Under the lip of a glass culture vessel, two equal half rings take the screws that pull the headplate down. Design the half, with radii from the vessel's axis and angles from the split line. The neck has radius 78 mm and the lip 91 mm; a rubber channel wraps the ring's bore, needs 3 mm beside the neck, and lies 2 mm thick between ring and lip. M6 thumb screws come from above at radius 101.5 mm, at 55 and 145 degrees, each pulling up to 830 N. A 6 mm pin that locates the headplate stands at the same radius at 102 degrees, in one of the halves. M3 screws for joining plates sit at radius 101.5 mm, 6.5 mm from the split line. The headplate's radius is 110 mm. Yearly need: 600 halves, steamed at 121 °C.

The screws thread into this ring, so its thickness serves both bending and thread length. It is laser-cut from 7.94 mm 316L plate, which gives M6 nearly eight turns.

Bending is worst at the screw at 55 degrees, where the end overhangs by 97 mm. That stretch carries 4 × 830 × 55 / 360 = 507 N at about 49 mm. Across the thread, (29 − 6) × 7.94² / 6 = 242 mm³ sees 103 MPa. Plate of 6.35 mm would reach 160 MPa, too near the 170 MPa yield.

The bore radius is 81 mm, which leaves the rubber its 3 mm beside the neck. The outside matches the headplate at 110 mm.

Threads and pin hole are made in a jig after cutting. The pin hole is reamed to 5.97 mm for a press fit. Both halves have it although one pin is used, so there is only one part to make.

The model, in build123d:

```python
"""Rear upper ring."""

from math import cos, radians, sin, sqrt, tan
from types import SimpleNamespace
from build123d import *

X = (1, 0, 0)
Y = (0, 1, 0)
Z = (0, 0, 1)
NZ = (0, 0, -1)
M3 = (3, 0.5)
M6 = (6, 1)
M12F = (12, 1)
M16F = (16, 1.5)
PG = (20.4, 1.411)
ELECTRODE_HOLE = 12.4
FRONT = SimpleNamespace(at=(253, -172), turn=15, base_r=105, flat=88, base_z=44, base_t=6.35, upper_t=6.35, studs=(45, 135, 225, 315), split=0,
                        jacket_r=78, neck_r=65, lip_r=76, bottom=70, shoulder=246, lid_z=295, lid_r=92, port_r=48, first_port=-150, riser_top=217,
                        ports=(M12F, M16F, M16F, M16F, M16F, PG, M16F, M16F, M16F, PG), floors={4: 6.4, 5: ELECTRODE_HOLE, 9: ELECTRODE_HOLE})
REAR = SimpleNamespace(at=(322, 122), turn=56, base_r=120, flat=109, base_z=21, base_t=15.88, upper_t=7.94, studs=(0, 60, 120, 180, 240, 300), split=30,
                       jacket_r=94, neck_r=78, lip_r=91, bottom=45, shoulder=222, lid_z=311, lid_r=110, port_r=60, first_port=-157, riser_top=168,
                       ports=(PG, M16F, PG, M16F, M16F, M16F, M16F, M16F, M16F, PG), floors={})
GLASS, FLANGE_T, FLANGE_W, LIP_T = 4, 9, 9, 10
SWELL = 2
CUSHION, SQUEEZE, SEAL_GAP = 2, 0.45, 0.8
RING_T = 6.35
LID_T = 12
LINK_PITCH = 13
RIM = 8.5
NECK_GAP = 3
LID_SCREWS = (55, 145, 235, 325)
PIN_ANGLE = 282
WATER_X = 24
INNER_PORT = (40, -31)


def polar(r, angle, z=0):
    return (r * cos(radians(angle)), r * sin(radians(angle)), z)


def facing(at, way, across=None):
    """The place whose z axis points along way."""
    return Plane(origin=at, x_dir=across or (Y if abs(way[0]) > 0.99 else X if abs(way[0]) < 0.01 else Z), z_dir=way).location


def outline(*points, blend=fillet):
    """A face from corners (u, v) or (u, v, radius)."""
    with BuildSketch() as shape:
        Polygon(*[p[:2] for p in points], align=None)
        for u, v, size in (p for p in points if len(p) == 3 and p[2]):
            blend(shape.vertices().sort_by_distance((u, v, 0))[0], size)
    return shape.sketch


def hole(at, way, d, depth, **more):
    """A drilled hole; flat: a flat floor, ream: a fit, sink: the diameter of a countersink."""
    return dict(at=at, way=way, d=d, depth=depth, **more)


def tapped(at, way, thread, length, depth, **more):
    return hole(at, way, round(thread[0] - thread[1], 1), depth, thread=thread, length=length, **more)


def drilled(holes):
    cuts = []
    for h in holes:
        r, depth = h["d"] / 2, h["depth"]
        side = [(r, depth), (0, depth + (0 if h.get("flat") else r / tan(radians(59))))]
        if "thread" in h:
            major, length = h["thread"][0] / 2, h["length"]
            side = [(major, 0), (major, length), (r, length), *side]
        else:
            side = [(h["sink"] / 2, 0), (r, h["sink"] / 2 - r), *side] if "sink" in h else [(r, 0), *side]
        cuts.append(facing(h["at"], h["way"]) * Solid.revolve((Plane.XZ * outline((0, 0), *side)).face(), 360, Axis.Z))
    add(cuts, mode=Mode.SUBTRACT)


def side_plane(y):
    return Plane.XZ.offset(-y)


for v in (FRONT, REAR):
    v.foot, v.mouth = v.base_z + SEAL_GAP, v.lid_z - LID_T - SEAL_GAP
    v.low_ring = v.foot + FLANGE_T + CUSHION - SQUEEZE
    v.top_ring = v.mouth - LIP_T - CUSHION + SQUEEZE - v.upper_t
    v.stud_r, v.screw_r = v.base_r - RIM, v.lid_r - RIM
    v.base_seal, v.lid_seal = v.jacket_r + (SWELL + FLANGE_W) / 2, (v.neck_r + v.lip_r + 1) / 2  # each lies opposite its cushion, so that clamping does not bend the glass
    v.water_y = -sqrt(((v.neck_r + v.jacket_r - GLASS) / 2) ** 2 - WATER_X ** 2)
    v.port_places = [polar(v.port_r, v.first_port + 36 * k) for k in range(10)]
REAR.port_places.append(polar(*INNER_PORT))
REAR.ports += (M16F,)


def ring(inner, outer, thickness, half=False, clear=(), holes=()):
    with BuildPart() as plate:
        with BuildSketch():
            Circle(outer)
            Circle(inner, mode=Mode.SUBTRACT)
            if half:
                split(bisect_by=side_plane(0.25), keep=Keep.BOTTOM)
            for d, at in clear:
                with Locations(at):
                    Circle(d / 2, mode=Mode.SUBTRACT)
        extrude(amount=thickness)
        if holes:
            drilled(holes)
    return plate.part


def link_holes(r, t=RING_T):
    return [tapped((s * r, LINK_PITCH / 2, t), NZ, M3, t + 1, t + 2) for s in (-1, 1)]


def top_ring_holes(v):
    t = v.upper_t
    screws = [tapped(polar(v.screw_r, a, t), NZ, M6, t + 2, t + 4) for a in LID_SCREWS[:2] if v is REAR]
    return [*link_holes(v.screw_r, t), *screws, hole(polar(v.screw_r, PIN_ANGLE - 180, t), NZ, 5.97, t + 1, ream=True)]


v = REAR

result = ring(v.neck_r + NECK_GAP, v.lid_r, v.upper_t, True, [(6.6, polar(v.screw_r, a)) for a in LID_SCREWS[:2] if v is FRONT], top_ring_holes(v))
```
